The part gives a sliding telescope tube its friction, so that the tube moves with less than 15 N by hand yet does not sink under the telescope's weight of 4.4 N when it stands on end. It lives in a groove 2 mm wide with a floor 26.66 mm across, cut inside a rigid brass collar, and rubs on a polished, waxed brass tube 24.96 mm across that slides 101.5 mm and may also turn. The collar takes all side loads; the part should not scratch the polish, must be renewable when worn, and is needed 1,500 times a year.

Felt is kind to polished brass and can be cut as a flat strip, so a worn one is easily replaced. The groove leaves 0.85 mm beside the tube. A strip 1 mm thick is squeezed by 0.15 mm, or 15%.

Hard felt of grade F-1 presses with about 0.15 MPa at 10%, so about 0.225 MPa here. On π × 25 × 2 = 157 mm², with a waxed friction of about 0.24, that makes 8.5 N. This is nearly twice the 4.4 N weight and well under 15 N. It is an estimate to be tested, and it depends on sorting the felt by thickness.

The strip fills the 2 mm width of the groove. Its ends meet with a 0.2 mm gap, so it lies flat without buckling.

The part in CadQuery (millimetres):

```python
"""Large liner."""

import cadquery as cq

RUN_PLAY = 0.04  # on the diameter, off the draw: H7/f7 in its collar, so that the open spyglass droops 1 mm
SEAM = 0.2  # butt seam, between the strip's ends
FELT_T, FELT_W = 1, 2  # the strip's thickness and width: hard felt SAE F-1, 0.15 MPa at 10 %, sorted by thickness to 0.05
FELT_SQUEEZE = 0.15  # on the thickness; waxed, the tube should slide at about 8.5 N
LARGE_D = 25


def groove_d(tube_d):
    """The floor of the groove whose felt presses on that tube."""
    return tube_d + 2 * (FELT_T - FELT_SQUEEZE)


d = groove_d(LARGE_D - RUN_PLAY)
thick = FELT_T
wide = FELT_W

strip = (
    cq.Workplane("XY")
    .circle(d / 2)
    .circle(d / 2 - thick)
    .extrude(wide)
    .cut(cq.Workplane("XY").box(SEAM, d, wide, centered=(True, False, False)))
)

result = strip
```
